We need 300 insulators a year for the 7 kV DC feedthrough of an ultra-high-vacuum pump. The insulator holds the live pin in the middle of an earthed metal sleeve and closes the vacuum.

Datum is the sleeve's outer end. Inward, the sleeve's bore is 17.4 mm for 5 mm, then steps down to 16 mm. Outward, a live metal cap of 10 mm diameter sits with its rim at 25.8 mm; its socket is 8.4 mm wide and 3 mm deep. The 5 mm pin runs from the cap through the centre.

The cable plug slides over a 19 mm round body and is steadied by a rubber ring, 14 mm inside with a 3 mm cord, next to the sleeve. Ring and plug come off for baking at 250 °C. Air pushes inward with 24 N. Both metal joints must stay below 1e-10 mbar·L/s of helium.

Voltage, vacuum and baking together call for alumina. It is pressed, turned while still soft and fired. Firing isn't accurate enough for brazing, so the two seats are ground: 17.3 mm for the sleeve and 8.3 mm for the cap, each with 0.05 mm of gap a side. They are then metallised and nickel-plated.

On the vacuum side the bore is 10 mm, well clear of the pin, so its whole length separates live from earthed metal. It narrows to 5.5 mm only in the last 6 mm, under the cap. Bore, inner faces and skirt add up to over 40 mm of surface. The skirt, 13 mm across, reaches 6 mm past the sleeve's seat and shades the brazed edge from the pin.

On the air side, the 22 mm long body gives about 26 mm of surface from cap to rubber ring. The ring sits in a groove 3.8 mm wide and 14 mm in diameter, and stands 0.5 mm proud of the 19 mm body to grip the plug.

CAD program (CadQuery, mm):

```python
"""Insulator. stock is left on the two braze seats for grinding.

z runs outward, towards the cap, from the inner end of the 19 mm body; the sleeve's outer end is at z = -3.8.
"""

import cadquery as cq

FIT = 0.1  # play of a machined seat that is welded or brazed
SLEEVE_BORE = 17.4
RING_BORE = 14
RING_GROOVE = 3.8
CERAMIC_D = 19
CERAMIC_L = 22
CERAMIC_BORE, CERAMIC_END, CERAMIC_LAP = 10, 3, 5  # the bore stands clear of the pin, so that its length is the creepage path
SKIRT_D, SKIRT_L = 13, 6  # shades the brazed edge
NOSE_D, NOSE_L, NOSE_BORE = 8.3, 3, 5.5
stock = 0

insulator = (
    cq.Workplane("XY")
    .circle(CERAMIC_D / 2)
    .extrude(CERAMIC_L)
    .faces(">Z")
    .edges()
    .fillet(1)
    .faces(">Z")
    .workplane()
    .circle(NOSE_D / 2 + stock)  # seat of the cap
    .extrude(NOSE_L)
    .faces("<Z")
    .workplane()
    .circle(RING_BORE / 2)  # groove for the plug ring
    .extrude(RING_GROOVE)
    .faces("<Z")
    .workplane()
    .circle((SLEEVE_BORE - FIT) / 2 + stock)  # seat of the sleeve
    .extrude(CERAMIC_LAP)
    .faces("<Z")
    .workplane()
    .circle(SKIRT_D / 2)
    .extrude(SKIRT_L)
    .faces("<Z")
    .workplane()
    .cboreHole(
        NOSE_BORE,
        CERAMIC_BORE,
        SKIRT_L + CERAMIC_LAP + RING_GROOVE + CERAMIC_L - CERAMIC_END,
    )
)

result = insulator
```
